The box below this cover is 200 × 400 mm outside, with a level steel ledge 18 mm wide round its top. Taking the centre of the box as datum, M4 threads wait in the ledge at (±90, ±100) and (±75, ±190).

People will put things on the cover: allow 100 N anywhere. Small spills must run off and not find a way in, and it gets wiped with 70% ethanol. It must not stick out past the box's sides when fitted off centre. An M4 earth stud will be welded to the underside at (−50, −130), and the weld must not show on top. Service staff take the cover off and put it back. Quantity: 200 a year.

A flat plate is enough here: the ledge supports it all round, and with no bends there is no fold or rim to hold liquid. I laser cut it from DC01 steel, which takes the welded stud, and powder coat it.

Thickness follows from the 100 N. The ledge leaves a 164 mm wide opening; for 2 mm steel the sag at the centre is about 0.017 × 100 × 164² / 154,000 = 0.3 mm. In 1.5 mm it would be 0.7 mm.

The plate measures 199 × 399 mm, 0.5 mm inside the box on every side. The eight holes are 5 mm for M4, which gives 0.5 mm of play to square the lid, so at worst its edge comes flush with the box. The corners have a 5 mm radius so that they don't catch hands. There are no other openings.

CAD program (FreeCAD, mm):

```python
"""Lid."""

import FreeCAD as App
import Part
from FreeCAD import Vector

WIDTH = 200
LENGTH = 400
LID_T, LID_R, LID_INSET = 2, 5, 0.5
SIDE_SCREWS = [(i * 90, j * 100) for i in (-1, 1) for j in (-1, 1)]
END_X, END_Y = 75, 190
LID_SCREWS = SIDE_SCREWS + [(i * END_X, j * END_Y) for j in (-1, 1) for i in (-1, 1)]
SET_HOLE = 5  # for M4, with play to square the lid

lid = Part.makeBox(
    WIDTH - 2 * LID_INSET,
    LENGTH - 2 * LID_INSET,
    LID_T,
    Vector(-WIDTH / 2 + LID_INSET, -LENGTH / 2 + LID_INSET, 0),
)
corners = [e for e in lid.Edges if abs(e.CenterOfMass.z - LID_T / 2) < 1e-6]
lid = lid.makeFillet(LID_R, corners)

holes = [Part.makeCylinder(SET_HOLE / 2, LID_T + 2, Vector(x, y, -1)) for x, y in LID_SCREWS]
lid = lid.cut(Part.makeCompound(holes))

result = lid
Part.show(result)
```
